A low floor robot needs 600 upright walls a year, one design for the front and rear of its welded frame, each standing on a floor plate 33 mm above ground between side frames 533 mm apart. Measured from centreline and ground, it carries a 274 mm wide guide shelf at 206 mm (500 N sideways, 230 N lengthwise), trays at 178 mm outside ±141 mm, M5 tray screws at ±68 and ±97, 193 mm, M12 x 1 switches at -110, 56 and 101 mm, and ties for two cables at 60 and 69, 148 mm, while covers pass at 227 mm. A 15 mm suspension arm crosses at ±180 mm with its underside at 65.4 mm and must be stopped after dropping 7.8 mm; screws at ±72, 70 mm must be reached through the wall, and a flat cable bundle crosses just below the shelf, all indoors and dry.

The wall carries the guides, lets things through and stops the suspension, all in one plane, so a flat 6 mm S235 plate does it. It is laser-cut, then drilled and tapped in the welded frame, where welding can no longer move the threads.

The middle, 274 mm wide, rises to 226 mm behind the shelf and stays 1 mm under the covers. Outside it the top drops to 178 mm, so the trays lie directly on the steel.

Each arm gets a 28 mm slot with 6.5 mm free on either side. Its foot at 57.6 mm is the stop: 65.4 less 7.8. A 176 x 82 mm window spans ±88 mm and 53 to 135 mm, which opens both screws to a driver. The 100 x 33 mm cable opening ends at 205.5 mm, just under the shelf. Two 7 mm holes beside the cables take the ties. Two 40 x 100 mm windows lie near the ends.

CAD program (CadQuery, mm):

```python
"""Cross wall, drawn lying flat: x runs from the centreline, y up from the ground, z through the thickness. The foot of each slot stops the suspension arm as it drops."""

import math
import cadquery as cq

BODY_W = 550
SHELL_Z1 = 232
SHELL_T = 2
TOP_T = 5
PLAY = 1.5
CLEARANCE, FLOOR_T, WALL_T, SIDE_T = 25, 8, 6, 5
WALL_X, WALL_HALF, WALL_WINDOW, WALL_WINDOW_Z = 226, 137, (176, 82), 94
CABLE_WAY = (100, 33, 8)
CABLE_WAY_Z = 189
TAB_SCREW_Z = 193
FRONT_TAB_SCREWS = (68, 97)
SIDE_TRAY_Z = 178
PIVOT_X = 120
ROCKER_Y = 180
ROCK = 3
HARD_STOP = 4
ARM_T = 15
BUFFER_ARM, BUFFER_D, BUFFER_H = 35, 20, 30
POST_Y = 110
TIE_HOLE = 7
LOOP_Y = (60, 69)
LOOP_Z = 148
SENSOR_Z = (56, 101)
FLOOR_Z = CLEARANCE + FLOOR_T
FRAME_Y = BODY_W / 2 - SHELL_T - PLAY
SIDE_IN, WALL_OUT = FRAME_Y - SIDE_T, WALL_X + WALL_T
BELLY_Z = FLOOR_Z + BUFFER_H + round((BUFFER_ARM + BUFFER_D / 2) * math.tan(math.radians(ROCK)), 1)
SLOT_Z = BELLY_Z - round((WALL_OUT - PIVOT_X) * math.tan(math.radians(HARD_STOP)), 1)
TOP_Z = SHELL_Z1 - TOP_T
BOTH = (-1, 1)


def mirrored(points):
    """The points and their mirror images in the sketch's y axis."""
    return [(s * u, v) for s in BOTH for u, v in points]


def symmetric(half):
    """A closed outline from its right half, which is listed from the bottom up."""
    return half + [(-u, v) for u, v in reversed(half)]


def windows(points, width, height, radius):
    return cq.Workplane("XY").pushPoints(points).rect(width, height).extrude(WALL_T).edges("|Z").fillet(radius)


slot = ARM_T / 2 + 6.5
part = (
    cq.Workplane("XY")
    .polyline(symmetric([(SIDE_IN, FLOOR_Z), (SIDE_IN, SIDE_TRAY_Z), (ROCKER_Y + slot, SIDE_TRAY_Z), (ROCKER_Y + slot, SLOT_Z), (ROCKER_Y - slot, SLOT_Z),
                         (ROCKER_Y - slot, SIDE_TRAY_Z), (WALL_HALF, SIDE_TRAY_Z), (WALL_HALF, TOP_Z - 1)]))
    .close()
    .extrude(WALL_T)
    # the outer corners at the sides stay sharp
    .edges("|Z and (not <X) and (not >X)")
    .fillet(3)
)

part = (
    part
    .cut(windows([(0, CABLE_WAY_Z)], *CABLE_WAY))
    .cut(windows([(0, WALL_WINDOW_Z)], *WALL_WINDOW, 12))  # a driver reaches the screws at x = -72 and 72, y = 70 through it
    .cut(windows(mirrored([(231, 112)]), 40, 100, 12))
)

holes = (
    cq.Workplane("XY")
    .pushPoints(mirrored([(y, TAB_SCREW_Z) for y in FRONT_TAB_SCREWS]))
    .circle(5 / 2)
    .extrude(WALL_T)
    .pushPoints([(LOOP_Y[0] - TIE_HOLE, LOOP_Z), (LOOP_Y[1] + TIE_HOLE, LOOP_Z)])
    .circle(TIE_HOLE / 2)
    .extrude(WALL_T)
    .pushPoints([(-POST_Y, z) for z in SENSOR_Z])
    .circle(12 / 2)
    .extrude(WALL_T)
)

result = part.cut(holes)
```
